Filter plates are drained through their floors on this part, which rides in a plate washer and lifts off by hand.

Datum: plate middle, this part's underside; the deck is at z -5.

- Bar: 8 mm, along y at x -57, axis z 4, under a 1 mm liner. Driver round it: 16 x 28 mm, middle y -102, top z 11, reached from the left.
- Three glides, 4.08 mm studs 4 mm long: x 51.5, y -85, -15, 45.
- Tray 84 x 24 mm at y -85, foot z 7.
- Silicone seal: 89.8 x 132 x 2 mm, opening 78 x 118, underside z 7. Two frames, together 102 x 139 mm and 4 mm thick, squeeze its margin by a fifth; M2.5 screws at x ±47.8, y ±52.
- Two M5 hose fittings on the right side, threads 9.8 mm deep: drain, and pressure line, which must stay dry.
- Up to 150 mbar below room pressure; buffer, ethanol.
- 1,000 a year.

Vacuum, buffer and a flat sealing face ask for a solid, tight piece: 13 mm aluminium, milled and anodised.

The basin is 70 x 112 mm. Its floor falls by 1 degree to a 7 mm gutter along the right side, at z 2. The 3 mm drain bore leaves level with the gutter's floor, so little stands in it. The pressure tapping opens on the ledge at z 7, 5 mm higher, inside the seal's opening.

At 150 mbar, a floor only 2 mm thick throughout would see 0.015 x 70² / (2 x 2²) = 9 MPa. The real floor is mostly thicker.

The seal lies in a seat at z 7 and the frames on a land at z 8.6. The 1.6 mm between them squeezes the 2 mm silicone by a fifth, however hard the screws are tightened.

An open groove, 8.1 mm wide, sits over the bar so that the carrier lifts off, and a 28.1 mm notch takes the driver. The M5 ports are 11.2 mm deep.

The part in CadQuery (millimetres):

```python
"""Vacuum carrier. The drain leaves level with the gutter's floor; the sensor's tapping opens on the ledge, 5 above it."""

import cadquery as cq

ARM_X = 200
PORT_DEPTH = 11.2
BAR_X = 143
BAR_Z = 85
BAR_D = 8
DRIVER_Y = 192
DRIVER_L = 28
CARRIER = cq.Vector(ARM_X, 294, BAR_Z - BAR_D / 2)
CARRIER_X, CARRIER_Y, CARRIER_H, NEST_Z = (-66, 56), (-100, 70), 13, 7
TRAY_Y = -85
TRAY_L = 84
TRAY_W = 24
TRAY_SEAT = (TRAY_L + 0.4, TRAY_W + 0.4)
GLIDES = [(51.5, y) for y in (-85, -15, 45)]
GROOVE_X = BAR_X - ARM_X
LINER_T = 1
BASIN, BASIN_Z, FALL, GUTTER_W, GUTTER_Z = (70, 112), 3.8, 1, 7, 2  # the floor falls by 1 degree to a gutter along the drain's side
VACUUM_PORTS, VACUUM_Z, TAPPING_X = (-40, 10), GUTTER_Z + 1.5, 37.5  # the sensor's port and the drain
LAND, LAND_Z, SEAL_SEAT, FRONT_NOTCHES = ((-51.2, 64), (-70.2, 78)), NEST_Z + 1.6, (90.6, 132.8), [((x - 4.5, x + 4.5), (60, 76)) for x in (-12, 46)]
FRAME_SCREWS = [(x, y) for x in (-47.8, 47.8) for y in (-52, 52)]


def about(middle, size):
    return middle - size / 2, middle + size / 2


def block(xs, ys, zs):
    return cq.Workplane(origin=(xs[0], ys[0], zs[0])).box(
        xs[1] - xs[0], ys[1] - ys[0], zs[1] - zs[0], centered=False
    )


def pocket(xs, ys, zs, r=3.1):
    return block(xs, ys, zs).edges("|Z").fillet(r)


def carrier_outline():
    (x0, x1), (y0, y1), (a, b) = CARRIER_X, CARRIER_Y, about(DRIVER_Y - CARRIER.y, DRIVER_L + 0.1)
    return (
        cq.Workplane()
        .polyline([(x0, a - 6), (-40, a - 6), (-40, y0), (x1, y0), (x1, y1), (x0, y1), (x0, b), (-45.5, b), (-45.5, a), (x0, a)])
        .close()
        .extrude(CARRIER_H)
        .edges("|Z")
        .filter(lambda e: e.Center().x > x0 + 0.1 or e.Center().y > 0)
        .fillet(3.5)
    )


def carrier_blank():
    """The body with its tray seat and glide holes. An open groove in place of a bore lets it lift off the bar."""
    return (
        carrier_outline()
        .cut(block(about(GROOVE_X, BAR_D + 0.1), (-130, 80), (0, BAR_D + LINER_T)))
        .cut(pocket(about(0, TRAY_SEAT[0]), about(TRAY_Y, TRAY_SEAT[1]), (NEST_Z, NEST_Z + CARRIER_H), 4))
        .cut(cq.Workplane().pushPoints(GLIDES).circle(4 / 2).extrude(5))
    )


xs, ys = about(0, BASIN[0]), about(0, BASIN[1])
sense, drain = [(y, VACUUM_Z) for y in VACUUM_PORTS]
side = cq.Workplane("YZ", origin=(CARRIER_X[1], 0, 0))

above_floor = (
    cq.Workplane()
    .box(200, 200, 20, centered=(True, True, False))
    .rotate((0, 0, 0), (0, 1, 0), FALL)
    .translate((xs[0], 0, BASIN_Z))
)
basin = pocket(xs, ys, (0, CARRIER_H)).intersect(above_floor)

carrier = (
    carrier_blank()
    .cut(pocket(*LAND, (LAND_Z, CARRIER_H)))
    .cut(pocket(about(0, SEAL_SEAT[0]), about(0, SEAL_SEAT[1]), (NEST_Z, CARRIER_H)))
    .cut(basin)
    .cut(pocket((xs[1] - GUTTER_W, xs[1]), ys, (GUTTER_Z, CARRIER_H)))
)
for notch in FRONT_NOTCHES:
    carrier = carrier.cut(pocket(*notch, (0, 2)))

carrier = (
    carrier
    .cut(side.pushPoints([sense, drain]).circle(5 / 2).extrude(-PORT_DEPTH))
    .cut(side.pushPoints([sense, drain]).circle(4.2 / 2).extrude(-(PORT_DEPTH + 2)))
    .cut(side.pushPoints([drain]).circle(3 / 2).extrude(-(CARRIER_X[1] - xs[1])))
    .cut(side.pushPoints([sense]).circle(2 / 2).extrude(-(CARRIER_X[1] - TAPPING_X)))
    .cut(cq.Workplane(origin=(TAPPING_X, VACUUM_PORTS[0], GUTTER_Z)).circle(2.5 / 2).extrude(NEST_Z))
    .cut(cq.Workplane(origin=(0, 0, LAND_Z)).pushPoints(FRAME_SCREWS).circle(2.5 / 2).extrude(-5))
)

result = carrier
```
